- Front half of the outer cover of a robot's tower, with the shoulder that spreads to its wider base. Staff see it, lean on it and wipe it.
- Datum: the tower's middle plane and the floor.
- Rear half: meets it at the middle plane, with 0.6 mm between them.
- Base: a rounded oval, 490 x 456 mm, whose covers end at 267.5 mm high.
- Front panel: glued in from behind. It shows 250 mm wide from 350 to 1,444 mm high, with rounded ends, and extends 12 mm further all round. Its face is 90 mm in front of the datum, but its foot sweeps forward with the shoulder, to 120 mm at 350 mm high.
- Side band: 44 mm wide, centred on the datum, from 757 mm high up and over the top.
- Inside: a frame 274 mm wide and 1,436 high.
- Fixing: no screws in this part. The panel is tied to the rear half by posts and screws, and a rib glued inside the shoulder's foot slides onto pins on the base.
- Tooling money is short.
- 150 a year.

A cover 1.2 m tall at 150 a year calls for a cheap form, so this is ABS, vacuum-formed and then routed, with a nominal 3 mm wall.

The form pulls straight to the front. The tower's side walls therefore lean 3 degrees, and nothing turns back behind the middle plane. The edges round the front have a 22 mm radius outside, so the sheet doesn't thin to nothing there.

The tower is 312 mm wide and 1,480 high, which clears the frame. Below 450 mm it flares through a wide cove, a straight slope and a small lip to the base's outline at 268 mm.

The router cuts the panel's opening. The panel lies behind the shell, so the shell's edge hides its glued lap.

For the side band, the edge is cut back 22.5 mm from the middle plane from about 757 mm up, which leaves 0.5 mm beside the band. That notch ends in a 31.5 mm radius, the arc that a round saw leaves.

The part in CadQuery (millimetres):

```python
"""Front shell."""

import math
import cadquery as cq

WALL = 3
BASE_X, BASE_Y, BASE_R = 245, 228, 165
BASE_END_TURN, BASE_SIDE_TURN = 10, 14  # degrees that the outline turns in its end and side arcs
CREASE_Z = 268
SEAM, DRAFT = 0.3, 3  # the tower and its shoulder are formed in two halves
TOWER_X, TOWER_Z, TOP_Z, CROWN_R, ARCH_R = 156, 450, 1480, 400, 62
FRONT_Y, EDGE_R, LIP_R = 93, 22, 10
REAR_Y = 83
FLARE_X, FLARE_Y = (120, 44), (110, 54)  # the shoulder's cove radius and its slope from upright
PANEL_X, PANEL_BOTTOM, PANEL_TOP = 125, 350, 1444
PANEL_CROWN, PANEL_R, PANEL_FOOT_CROWN, PANEL_FOOT_R = 400, 36, 300, 70
BAND_W = 44
BAND_Z = 757
BAND_PLAY = 0.5
NOTCH_R, NOTCH_OUT = 31.5, 11  # the band's notch ends in a saw's arc
NOTCH_Z = BAND_Z - BAND_PLAY + math.sqrt(NOTCH_R**2 - (NOTCH_OUT + WALL + 1.5) ** 2)


def sin(angle):
    return math.sin(math.radians(angle))


def cos(angle):
    return math.cos(math.radians(angle))


def bend(radius, angle):
    return radius * math.radians(abs(angle)), angle


def walk(sketch, start, heading, legs):
    """Draw legs of (length, turn) one after the other, each tangent to its heading."""
    sketch = sketch.moveTo(*start)
    x, y = start
    for length, turn in legs:
        points = []
        for s in (0.5, 1):
            chord = 2 * length / math.radians(turn) * sin(turn * s / 2) if turn else length * s
            points.append((x + chord * cos(heading + turn * s / 2), y + chord * sin(heading + turn * s / 2)))
        sketch = sketch.threePointArc(*points) if turn else sketch.lineTo(*points[1])
        (x, y), heading = points[1], heading + turn
    return sketch


def to_left(path, by):
    (x, y), heading, legs = path
    return (x - by * sin(heading), y + by * cos(heading)), heading, [(length - by * math.radians(turn), turn) for length, turn in legs]


def mirrored(legs):
    """The legs up to a line of symmetry, and on beyond it."""
    return [*legs[:-1], (2 * legs[-1][0], 2 * legs[-1][1]), *legs[-2::-1]]


def quarter(a, b, r, first, last, lean=0.0):
    """A quarter of an oval with half axes a and b: a gentle arc that turns by first, a corner of radius r, a gentle arc that turns by last."""
    corner = 90 - lean - first - last
    chord, slope = 2 * r * sin(corner / 2), lean + first + corner / 2
    u, v = a - chord * sin(slope), b - chord * cos(slope)
    p, q = lean + first / 2, 90 - last / 2
    chords = (v * sin(q) - u * cos(q)) / sin(q - p), (u * cos(p) - v * sin(p)) / sin(q - p)
    ends = [(c * math.radians(t / 2) / sin(t / 2) if t else c, t) for c, t in zip(chords, (first, last))]
    return [ends[0], bend(r, corner), ends[1]]


def arch_legs(half, rise, crown, corner):
    """Up one side of an arch and over to its middle."""
    lean = math.degrees(math.asin((half - corner) / (crown - corner)))
    return [(rise - crown + (crown - corner) * cos(lean), 0), bend(corner, 90 - lean), bend(crown, lean)]


def flare(z, reach, radius, angle, inset):
    """The share of its reach that the shoulder has at height z: a cove, a straight slope and a lip."""
    top = CREASE_Z + (radius + LIP_R) * sin(angle) + (reach - (radius + LIP_R) * (1 - cos(angle))) * cos(angle) / sin(angle)
    lip, cove = LIP_R - inset, radius + inset
    if z <= CREASE_Z + lip * sin(angle):
        return 1 - (lip - math.sqrt(lip**2 - (z - CREASE_Z) ** 2)) / reach
    if z >= top - cove * sin(angle):
        return (cove - math.sqrt(cove**2 - max(top - z, 0) ** 2)) / reach
    return (cove * (1 - cos(angle)) + (top - cove * sin(angle) - z) * sin(angle) / cos(angle)) / reach


def shoulder_section(z, inset):
    """Between the tower's rounded rectangle and the base's oval."""
    along = flare(z, BASE_X - TOWER_X, *FLARE_X, inset)
    a = TOWER_X + (BASE_X - TOWER_X) * along - inset
    section = cq.Workplane("XY", origin=(0, 0, z))
    for way, depth in ((1, REAR_Y), (-1, FRONT_Y)):
        across = flare(z, BASE_Y - depth, *FLARE_Y, inset)
        share = (along + across) / 2
        b, r = depth + (BASE_Y - depth) * across - inset, EDGE_R + (BASE_R - EDGE_R) * share - inset
        legs = mirrored(quarter(a, b, r, (BASE_END_TURN - DRAFT) * share, BASE_SIDE_TURN * share, DRAFT))
        section = walk(section, (way * a, 0), way * 90 + DRAFT, legs)
    return section.close().val()


def tower_section(y, inset):
    """The tower's arch at y, drawn in by the draft and down to the crease."""
    path = (TOWER_X, CREASE_Z), 90, mirrored(arch_legs(TOWER_X, TOP_Z - CREASE_Z, CROWN_R, ARCH_R))
    by = inset + abs(y) * math.tan(math.radians(DRAFT))
    return walk(cq.Workplane("XZ", origin=(0, y, 0)), *to_left(path, by)).close().val()


def tower_body(inset):
    """The solid tower and shoulder, inset from the outer skin."""
    lip = [CREASE_Z + (LIP_R - inset) * sin(FLARE_Y[1] * k / 3) for k in range(4)]
    cove = [lip[-1] + (TOWER_Z - lip[-1]) * (k / 13) ** 1.3 for k in range(14)]
    above = cq.Workplane("XY", origin=(0, 0, TOWER_Z)).box(3 * TOWER_X, 2 * BASE_Y, TOP_Z, centered=(True, True, False))
    halves = []
    for way, depth, face in ((1, REAR_Y, ">Y"), (-1, FRONT_Y, "<Y")):
        sections = [tower_section(y, inset) for y in (0, way * (depth - inset))]
        half = cq.Workplane(obj=cq.Solid.makeLoft(sections, True)).intersect(above)
        halves.append(half.faces(face).edges("not <Z").fillet(EDGE_R - inset))
    body = halves[0].union(halves[1])
    for heights in (cove, lip):
        body = body.union(cq.Workplane(obj=cq.Solid.makeLoft([shoulder_section(z, inset) for z in heights])))
    return body


def tower_skin():
    """Both shells as one, with the notch that the side band fills."""
    notch = (
        cq.Workplane("XZ")
        .moveTo(0, BAND_Z - BAND_PLAY + NOTCH_R + TOP_Z / 2)
        .rect(3 * TOWER_X, TOP_Z)
        .extrude(BAND_W / 2 + BAND_PLAY, both=True)
        .pushPoints([(s * (TOWER_X + NOTCH_OUT), NOTCH_Z) for s in (-1, 1)])
        .circle(NOTCH_R)
        .extrude(BAND_W / 2 + BAND_PLAY, both=True)
    )
    return tower_body(0).cut(tower_body(WALL)).cut(notch)


def panel_opening():
    rise = (PANEL_TOP - PANEL_BOTTOM) / 2
    top, foot = arch_legs(PANEL_X, rise, PANEL_CROWN, PANEL_R), arch_legs(PANEL_X, rise, PANEL_FOOT_CROWN, PANEL_FOOT_R)
    side = (top[0][0] + foot[0][0], 0)
    legs = [side, *mirrored(top[1:]), side, *mirrored(foot[1:])]
    return walk(cq.Workplane("XZ"), (PANEL_X, PANEL_BOTTOM + rise - foot[0][0]), 90, legs).close().extrude(BASE_Y)


front = cq.Workplane("XZ", origin=(0, -SEAM, 0)).rect(4 * BASE_X, 4 * TOP_Z).extrude(2 * BASE_Y)

result = tower_skin().intersect(front).cut(panel_opening())
```
